- Four of these tie the two sides of a robot's rear frame: a front and a rear pair, each with an upper and a lower one.
- All positions are along the member, from its middle. Mating bars are 15 mm square.
- Both ends meet side bars whose inner faces are at ±245. These have M3 clearance holes.
- Front pair: each lies against slotted posts at ±162.5.
- Rear upper one: lies on slotted rails at ±162.5.
- Rear pair: posts with M3 clearance holes stand behind at ±177.5. Wheel brackets are screwed on in front at ±178 and ±191.
- Upper ones: on top, a deck at −135, 0 and 135 and a battery tray at −230 and −206; in front of the front one, masts at ±177.5; behind the rear one, a switch panel at ±32.
- Load: each rear wheel pushes up with 38 N at ±228.
- Dry indoor use. Spares should fit any of the four places.
- Four a year.

One piece has to suit four places, so I give it every feature that any place needs. It is 15 × 15 T-slot profile in 6063-T6, sawn to 490 mm to fill the space between the side bars.

Both ends are tapped M3 in the core, 13 mm deep. Two 3.4 mm holes cross the bar at 162.5 mm each side of the middle. Through them, screws reach nuts in the posts behind or the rails below. The rear lower member is held by its posts instead and leaves these holes empty, which costs less trouble than a second kind of bar.

Posts, brackets and deck are screwed to nuts in the slots, so their different positions need no drilling.

The wheel's force acts 50.5 mm outside the rear post. It bends the pair with 38 × 0.0505 = 1.9 N m, which the two share through the bracket.

The part in CadQuery (millimetres):

```python
"""Long cross. z runs along it from one end, so its middle lies at z = 245."""

import math
import cadquery as cq

SIDES = (-1, 1)
CLEAR = {2: 2.4, 3: 3.4, 4: 4.5, 6: 6.6}  # clearance holes by thread
BAR = 15
HALF = BAR / 2
SLOT_MOUTH, SLOT_LIP, SLOT_WIDE, SLOT_WALL, SLOT_DEEP, CORE = 3.5, 1.1, 5.7, 3.6, 4.7, 2.5
END_THREAD = 13
SIDE_X = 162.5
OUTRIGGER_X = 252.5
OUTER_CHEEK_X = OUTRIGGER_X - HALF


def turned(point, degrees):
    c, s = math.cos(math.radians(degrees)), math.sin(math.radians(degrees))
    return point[0] * c - point[1] * s, point[0] * s + point[1] * c


def cross_holes(d, *heights):
    """Holes right through the piece at hand, square to its length."""
    return (
        cq.Workplane("YZ")
        .pushPoints([(0, z) for z in heights])
        .circle(d / 2)
        .extrude(2 * BAR, both=True)
    )


def slot_outline():
    side = [(SLOT_MOUTH / 2, HALF), (SLOT_MOUTH / 2, HALF - SLOT_LIP), (SLOT_WIDE / 2, HALF - SLOT_LIP),
            (SLOT_WIDE / 2, HALF - SLOT_WALL), (SLOT_WIDE / 2 - SLOT_DEEP + SLOT_WALL, HALF - SLOT_DEEP)]
    side = [(HALF, HALF), *side, *[(-x, y) for x, y in reversed(side)]]
    return [tuple(round(c, 3) for c in turned(p, 90 * k)) for k in range(4) for p in side]


cross = (
    cq.Workplane("XY")
    .polyline(slot_outline()).close()
    .circle(CORE / 2)
    .extrude(2 * OUTER_CHEEK_X)
)

# M3 threads in the core, at both ends
cross = cross.faces("<Z").workplane(origin=(0, 0, 0)).hole(3, END_THREAD)
cross = cross.faces(">Z").workplane(origin=(0, 0, 0)).hole(3, END_THREAD)

cross = cross.cut(cross_holes(CLEAR[3], *[OUTER_CHEEK_X + s * SIDE_X for s in SIDES]))

result = cross
```
